A robot's main harness, a bundle 29 mm thick, rises through the hollow input shaft of the base reducer. The shaft spins at up to 4,000 rpm, so the cables need a still tube inside it.

Heights count from the reducer's cover face, upwards positive. The spinning shaft and its pulley have a bore of 36 mm or more, from +7 down to -97. Above them a still flange carries the tube: a 36 H7 bore from +20 down to a shoulder at +10, and a 34.4 mm hole below that. Nothing supports the lower end.

The harness twists and shifts as the base turns 170° each way, and may push sideways on the lower end with 80 N. The tube must never touch the shaft. The space is dry, at 0 to 45 °C. Please plan for 300 a year.

Between a 29 mm harness and a 36 mm spinning bore there are 3.5 mm a side for play, wall and play. I give the tube 31 mm inside and 34 outside: 1 mm to the cables, a 1.5 mm wall and 1 mm to the shaft.

It hangs from its head, so bending is the question. From the shoulder to the lower end are 109 mm. With I = 20,300 mm⁴, 80 N bends the tube itself by 80 x 109³ / (3 x 69,000 x 20,300) = 0.025 mm, a small part of the 1 mm. Aluminium is stiff enough.

The head, 10 mm long and 36.06 across, is pressed into the flange against its shoulder. The tube ends at -99, 2 mm past the pulley, so no cable can reach a turning edge. Both mouths are chamfered inside.

I start from drawn 6061-T6 tube and leave its bore as it is. Head and shank are turned in one chucking, so that the shank hangs true.

The model, in CadQuery:

```python
"""J1 cable tube. It stands 1 clear of the spinning shaft, and bends by 0.025 under 80 N at its end."""

import cadquery as cq

PRESS = 0.03  # the head is twice this larger than its bore, on the diameter
TUBE_D, TUBE_BORE, TUBE_L, TUBE_HEAD = 34, 31, 99, (36, 10)  # the J1 cable tube, and the head by which it is pressed into its flange
TUBE_TOP = 20

TUBE_SEAT = TUBE_TOP - TUBE_HEAD[1]
TUBE_PRESSED = TUBE_HEAD[0] + 2 * PRESS

tube = (
    cq.Workplane("XY", origin=(0, 0, -TUBE_L))
    .circle(TUBE_D / 2)
    .extrude(TUBE_L + TUBE_SEAT)
    .faces(">Z")
    .workplane()
    .circle(TUBE_PRESSED / 2)
    .extrude(TUBE_HEAD[1])
)

# the outer edges: both of the head, then the tube's end
tube = tube.edges(cq.selectors.RadiusNthSelector(-1)).chamfer(0.3)
tube = tube.faces("<Z").edges().chamfer(0.2)

# the bore, with its two mouths
tube = tube.faces(">Z").workplane().hole(TUBE_BORE)
tube = tube.faces(">Z").edges(cq.selectors.RadiusNthSelector(0)).chamfer(1.2)
tube = tube.faces("<Z").edges(cq.selectors.RadiusNthSelector(0)).chamfer(0.8)

result = tube
```
